Design the end holder for an air bellows on a glove's fingertip. Datum: the end of the bellows' last fold, 10.6 mm above the cloth, where its axis dips 30°.

Along it come an 8.9 mm neck to 3 mm, a plug's 4 mm waist from 3.1 to 4.6 mm and its 7 mm knob to 6 mm, all laid in from above. A snap-on lid, 15.4 mm wide and 6 mm long, covers them; its hooks sit 5.9 mm out and 0.95 mm up. Its sides end 0.4 mm below the axis, and a tongue 7.7 mm wide, hollowed to 9 mm across round the neck, reaches down to 2.9 mm above it.

Below, a foot on the cloth, 1.5 mm high, carries a T-rail across the finger, 8.6 mm long, 0.3 mm behind the datum: neck 2.8 mm, head 4.2 mm, each 1.2 mm high. A sprung barb on its left, 0.5 mm high, lies 4.9 to 6.2 mm from the middle and 3.3 to 4.8 mm back.

Push 17 N, pull 10 N; 150,000 a year.

One acetal moulding has to hold the plug both ways, take the lid and lock onto the foot. The body is 15.4 mm wide, like the lid, and 7.3 mm thick. Its underside is cut at 30° to the bellows' axis so that it sits flat on the foot.

From the rear there is a 9 mm seat for the neck, then at 3.2 mm a fork 1.3 mm thick with a 4.1 mm slot. Under pressure the plug's shoulder pushes on the fork's rear face; under vacuum the knob pulls on its front face. A 1.2 mm shield closes the front. The jaws above have ledges for the lid's hooks.

A T-slot with 0.15 mm of play a side slides over the rail from the right. Its blind end stops the cap in line with the finger, and a notch at the rear drops over the barb and keeps it there. Two slides form the knob's room and the slot.

The part in build123d (millimetres):

```python
"""Tip cap. The bellows' last seat, with a shield in front. It leans forward on its foot.

The origin is the datum, y runs forward along the bellows' axis and z square to it, so the sole lies aslant here.
"""

from build123d import *

PITCH = 19
AXIS_H = 14.5
CLIP_W = 6
LID_D = 17
LID_W = 15.4
SOLE = 1.5
MOUTH, END_MOUTH, JAW_H = 7.9, 8.8, 5  # the first and last seat take a neck with a spigot in it
LID_T, LID_Z, TONGUE_Z, HOOK, HOOK_TOP, LID_PLAY = 1.3, -0.4, 2.9, 0.4, 1, 0.1
ROOT_WALL = 0.5
SPIGOT_D = 7.9
END_NECK_D = SPIGOT_D + 2 * ROOT_WALL  # stretched over its spigot; the first and last seat and the lid are sized for it
STRETCH = PITCH - CLIP_W
TIP_BEND, TIP_BEND_R, CAP_T = 30, 29, 7.3
WAIST_D, KNOB_D, FORK = 4, 7, (3.2, 4.5)  # the tip plug ends in a solid, square-shouldered knob, behind a fork in its cap
CAP_FOOT_W = 8.6
CAP_TACKS = (11.4, 17.2)
RAIL_NECK, RAIL_HEAD, RAIL_STEP, RAIL_PLAY = 2.8, 4.2, 1.2, 0.15  # the foot's T-rail, on its front tacks
LATCH_X = (-6.2, -4.9)
SHUT_OFF = 4  # the ledges under a cap's lid lean by so many degrees
DRAFT = 1


def along_tip(y):
    """The place of a section of the last stretch, which bows down over the fingertip."""
    return Pos(0, 0, -TIP_BEND_R) * Rot(-TIP_BEND * y / STRETCH, 0, 0) * Pos(0, 0, TIP_BEND_R)


def mirrored(half):
    """The corners of an outline from those of its right half."""
    return [*half, *[(-x, z) for x, z in half[::-1]]]


def cradle(diameter, mouth):
    """A round bed that opens upward through a narrower mouth with a lead-in."""
    with BuildSketch() as room:
        Circle(diameter / 2 + LID_PLAY / 2)
        Polygon(*mirrored([(mouth / 2, 0), (mouth / 2, JAW_H - 0.6), (mouth / 2 + 0.3, JAW_H), (mouth / 2 + 0.3, LID_D)]), align=None)
    return room.sketch


def jaws(play=0):
    """The top of a seat, with a notch on each side for a hook of the lid."""
    side = LID_W / 2 - LID_T - LID_PLAY + play
    notch, hook = side - HOOK - LID_PLAY, HOOK_TOP - play / 2
    with BuildSketch() as outline:
        Circle(LID_D / 2 - LID_T - LID_PLAY + play)
        Polygon(*mirrored([(notch, LID_Z - 1), (notch, hook), (side, hook), (side, LID_D if play else JAW_H)]), align=None, mode=Mode.INTERSECT)
    return outline.sketch


CAP = Pos(0, CLIP_W / 2, AXIS_H) * along_tip(STRETCH)  # the datum, from a point on the cloth 17.5 behind it
CAP_SOLE = Plane(CAP.inverse()).offset(SOLE)  # it stands on its foot
CAP_FRONT = CLIP_W + LID_PLAY


def rail(play=0):
    """The section of a cap foot's T-rail, or of the slot that takes it, across the digit."""
    neck, head, under, top = RAIL_NECK / 2 + play, RAIL_HEAD / 2 + play, SOLE + RAIL_STEP - play / 2, SOLE + 2 * RAIL_STEP + play
    with BuildSketch(Plane.YZ) as section:
        with Locations((CAP_TACKS[1], 0)):
            Polygon(*mirrored([(neck, SOLE - 0.5), (neck, under), (head, under), (head, top)]), align=None)
    return section.sketch


def cap_slot(length=LID_W):
    """Open to one side; its blind end stops the cap in line with the finger."""
    with BuildPart() as slot:
        extrude(Pos(CAP_FOOT_W / 2 + LID_PLAY, 0) * rail(RAIL_PLAY), length, dir=(-1, 0, 0), taper=-DRAFT * 0.6)
    return CAP.inverse() * slot.part


def cap_hollows():
    """What opens to the rear of a tip cap: the room for lid and bellows, two pockets, and the notch for the foot's latch."""
    with BuildPart() as room:
        with BuildSketch(Plane.XZ.offset(-CAP_FRONT)):
            with Locations((0, LID_Z - LID_PLAY)):
                Rectangle(2 * LID_D, LID_D, align=(Align.CENTER, Align.MIN))
        extrude(amount=CAP_FRONT, taper=-SHUT_OFF)
        with BuildSketch(Plane.XZ.offset(-CAP_FRONT)):
            add(jaws())
        extrude(amount=CAP_FRONT, mode=Mode.SUBTRACT)
        with BuildSketch(Plane.XZ.offset(-CAP_FRONT)):
            add(cradle(WAIST_D, WAIST_D + LID_PLAY))
            with Locations((0, TONGUE_Z - LID_PLAY)):
                Rectangle(MOUTH, LID_D, align=(Align.CENTER, Align.MIN))
            for side in (-1, 1):
                Polygon(*[(side * x, z) for x, z in ((3.4, -9.6), (6.3, -9.6), (6.3, -2.4), (5.4, -2.4), (3.4, -4.8))][::side], align=None)
        extrude(amount=CAP_FRONT)
        with BuildSketch(Plane.XZ):
            add(cradle(END_NECK_D, END_MOUTH))
        extrude(amount=-FORK[0])
        split(bisect_by=CAP_SOLE.offset(2 * RAIL_STEP + 1.2))
        with Locations((LATCH_X[0] - LID_PLAY, 0, -AXIS_H)):
            Box(LATCH_X[1] - LATCH_X[0] + 2 * LID_PLAY, 2, AXIS_H - 5, align=Align.MIN)
    return room.part


def cap_well():
    """What opens to its top: the room for the plug's knob."""
    with BuildPart() as room:
        with BuildSketch(Plane.XZ.offset(-FORK[1])):
            Circle(KNOB_D / 2 + LID_PLAY)
        extrude(amount=FORK[1] - CAP_FRONT)
        with BuildSketch(), Locations((0, FORK[1])):
            Rectangle(KNOB_D + 2 * LID_PLAY, CAP_FRONT - FORK[1], align=(Align.CENTER, Align.MIN))
        extrude(amount=LID_D / 2, taper=-DRAFT * 0.6)
    return room.part


with BuildPart() as cap:
    with BuildSketch(Plane.XZ):
        Circle(LID_D / 2)
        Rectangle(LID_W, 2 * LID_D, mode=Mode.INTERSECT)
        Rectangle(LID_W, AXIS_H + 3, align=(Align.CENTER, Align.MAX))
    extrude(amount=-CAP_T, taper=DRAFT)
    chamfer(cap.faces().sort_by(Axis.Y)[-1].edges(), 0.5)
    split(bisect_by=CAP_SOLE)
    add([cap_hollows(), cap_well(), cap_slot()], mode=Mode.SUBTRACT)

result = cap.part
```
